- Carries 30 A from a crimped cable to a spring band that grips a 4.0 mm pin.
- Datum: the cable end.
- Conductor: 2.5 to 6 mm², fixed with an open-barrel hand tool.
- Housing: bore 8.6 mm up to 5 mm from datum, then 7.6; 6.2 from 10.4 to 12.6; 5.4 from 13 to a stop at 37.4.
- Latch: three spring fingers, 1.8 mm wide and 0.15 thick, end at 10.3 mm and press inward to about 5 mm across. They must spring aside on entry, then hold a 40 N tug, at any angle.
- Band: 8.6 mm long, 0.12 thick, 4.54 mm across when free, slipped in from the front and trapped. The pin enters from the front and its tip stops 27.5 mm from datum; the band's waist, 3.6 mm behind its front end, must lie well within the pin's reach.
- 2,000,000 a year.

Strip copper serves crimp and tube alike: the wings must fold, and the tube must conduct. A progressive die lances, trims and curls 0.35 mm strip into a tube 5.2 mm across, which slides in the 5.4 mm bore and has 5.3 mm² of section. Silver plating keeps the joints low in resistance. Two tabs across the seam stop its edges sliding past each other.

The crimp is 5 mm long, with flared wings, bevelled tips and four grooves that bite the strands. A cut-away neck lets the wings fold without distorting the tube.

Four barbs are lanced from the wall. They slope up rearward to 0.35 mm proud and end square at 10.5 mm, just ahead of the fingers. At any angle one finger catches well, and a second at least by its corner.

Once the band is in, three dimples behind it and a bead at 34.8 mm are staked to trap it. The band's waist then lies at 31.2 mm, 3.7 mm inside the pin's reach.

The part in build123d (millimetres):

```python
"""Socket contact."""

from math import radians, tan
from build123d import *

DRAFT = 1
PLAY = 0.1
STRIP_T, TUBE_D, TUBE_FROM, SEAM = 0.35, 5.2, 8.2, 0.06
CRIMP_L, CRIMP_R, CRIMP_DROP = 5, 1.8, 0.4  # open barrel for 2.5 to 6 mm2
WING_H, WING_FLARE, WING_BEVEL, WING_CORNER = 3.2, 14, 0.6, 0.7
RIBS, RIB_PITCH, RIB_W, RIB_H, RIB_TO = 4, 1, 0.45, 0.12, 1.6
NECK_DROP, NECK_R, RAMP_TO = 0.4, 1.4, 7
BARBS, BARB_AT, BARB_L, BARB_H, BARB_ARC, BARB_SLOT = 4, 10.5, 2, 0.35, 26, 0.1
SOCKET_CONTACT_L, BEAD_AT, BEAD_L, BEAD_H, BEAD_FLANK = 37, 34.8, 1.1, 0.15, 0.1
DIMPLES, DIMPLE_AT, DIMPLE_L, DIMPLE_H, DIMPLE_RAMP, DIMPLE_ARC = 3, 25.2, 1.4, 0.25, 0.3, 34
LOCK_TABS, LOCK_L, LOCK_H = ((16.3, 1), (29.3, -1)), 5, 0.6  # where each tab starts, and the side it points to
TUBE_R = TUBE_D / 2
BAND_R = TUBE_R - STRIP_T


def rise(run, angle):
    return run * tan(radians(angle))


def wall(skin, thickness):
    """The outline of a sheet wall under an (x, radius) skin."""
    return *skin, *[(x, r - thickness) for x, r in reversed(skin)]


def turned(*outline, arc=360):
    """The solid of an (x, radius) outline about the x axis; a sector is centred on +z."""
    with BuildPart() as solid:
        with BuildSketch(Plane.XZ):
            Polygon(*outline, align=None)
        revolve(axis=Axis.X, revolution_arc=arc)
    return solid.part.rotate(Axis.X, -arc / 2)


def around(count, start=0):
    return [Rot(start + k * 360 / count, 0, 0) for k in range(count)]


def trough(radius, knee=WING_H, drop=0, flare=DRAFT):
    """The room within a round root and two wings, which flare up to the knee."""
    with BuildSketch() as section:
        with BuildLine():
            root = CenterArc((0, -drop), radius, 180 + flare, 180 - 2 * flare)
            y = (root @ 1).X + rise(knee - (root @ 1).Y, flare)
            Polyline(root @ 1, (y, knee), (y, TUBE_D), (-y, TUBE_D), (-y, knee), root @ 0)
        make_face()
    return section.sketch


def crimp_form(inside=False):
    """What the outer or inner face of the crimp encloses; the wings' tips are bevelled outside, so that they curl in the tool."""
    inset, knee = (STRIP_T, WING_H) if inside else (0, WING_H - WING_BEVEL)
    with BuildPart() as form:
        with BuildSketch(Plane.YZ):
            add(trough(CRIMP_R - inset, knee, CRIMP_DROP, WING_FLARE))
        extrude(amount=CRIMP_L, dir=(1, 0, 0))
        # Step up to the tube
        loft([form.faces().sort_by(Axis.X)[-1], Plane.YZ.offset(RAMP_TO) * trough(TUBE_R - inset, knee)], ruled=True)
        # Grooves inside bite the strands, and stand out as ribs
        with BuildPart(mode=Mode.PRIVATE) as rib:
            for x, height in ((-RIB_W, -RIB_H), (0, RIB_H), (RIB_W, -RIB_H)):
                with BuildSketch(Plane.YZ.offset(CRIMP_L / 2 + x)):
                    add(trough(CRIMP_R - inset + height, RIB_TO, CRIMP_DROP, WING_FLARE))
            loft(ruled=True)
        with GridLocations(RIB_PITCH, 0, RIBS, 1):
            add(rib.part)
    return form.part


def contact_side(wing=WING_H):
    """The outline of wings, neck and tube from the side."""
    with BuildPart() as side:
        with BuildSketch(Plane.XZ) as outline:
            Polygon((0, -TUBE_D), (SOCKET_CONTACT_L, -TUBE_D), (SOCKET_CONTACT_L, TUBE_D), (TUBE_FROM, TUBE_D),
                    (TUBE_FROM, -NECK_DROP), (CRIMP_L, -NECK_DROP), (CRIMP_L, wing), (0, wing), align=None)
            fillet(outline.vertices().group_by(Axis.Y)[2], WING_CORNER)
            fillet(outline.vertices().group_by(Axis.Y)[1], NECK_R)
        extrude(amount=TUBE_D, both=True)
    return side.part


def locked_seam():
    """The socket contact's seam, round the two tabs that lock it."""
    with BuildPart() as seam:
        with BuildSketch():
            Rectangle(SOCKET_CONTACT_L, SEAM, align=(Align.MIN, Align.CENTER))
            for x, side in LOCK_TABS:
                with Locations(Pos(x + LOCK_L / 2, -side * SEAM / 2) * Rot(0, 0, 90 - 90 * side)):
                    Rectangle(LOCK_L + 2 * SEAM, LOCK_H + SEAM, align=(Align.CENTER, Align.MIN))
                    Rectangle(LOCK_L, LOCK_H, align=(Align.CENTER, Align.MIN), mode=Mode.SUBTRACT)
        extrude(amount=TUBE_D)
    return seam.part


def lanced_tube(*skin):
    """The socket contact's tube, which goes on along the given (x, radius) skin, with barbs lanced out of its wall."""
    slot, root = BARB_AT - BARB_SLOT, BARB_AT + BARB_L
    with BuildPart() as tube:
        add(turned(*wall([(RAMP_TO, TUBE_R), *skin], STRIP_T)))
        with Locations(around(BARBS, 180 / BARBS)):
            add(turned((slot, 1), (root, 1), (root, TUBE_D), (slot, TUBE_D), arc=BARB_ARC), mode=Mode.SUBTRACT)
            add(turned(*wall([(BARB_AT, TUBE_R + BARB_H), (root, TUBE_R)], STRIP_T), arc=BARB_ARC))
        add(locked_seam(), mode=Mode.SUBTRACT)
    return tube.part


start, end = DIMPLE_AT - DIMPLE_L / 2, DIMPLE_AT + DIMPLE_L / 2
with BuildPart() as contact:
    add(crimp_form() - crimp_form(inside=True))
    # The spring band lies between the dimples and the bead, which are staked once it is in
    add(lanced_tube((BEAD_AT, TUBE_R), (BEAD_AT + BEAD_FLANK, TUBE_R - BEAD_H), (BEAD_AT + BEAD_L, TUBE_R), (SOCKET_CONTACT_L, TUBE_R)))
    with Locations(around(DIMPLES, 180 / DIMPLES)):
        for r, mode in ((BAND_R, Mode.ADD), (TUBE_R, Mode.SUBTRACT)):
            add(turned((start - DIMPLE_RAMP, r), (start, r - DIMPLE_H), (end, r - DIMPLE_H), (end + DIMPLE_RAMP, r),
                       (DIMPLE_AT, r + PLAY), arc=DIMPLE_ARC), mode=mode)
    add(contact_side(), mode=Mode.INTERSECT)

result = contact.part
```
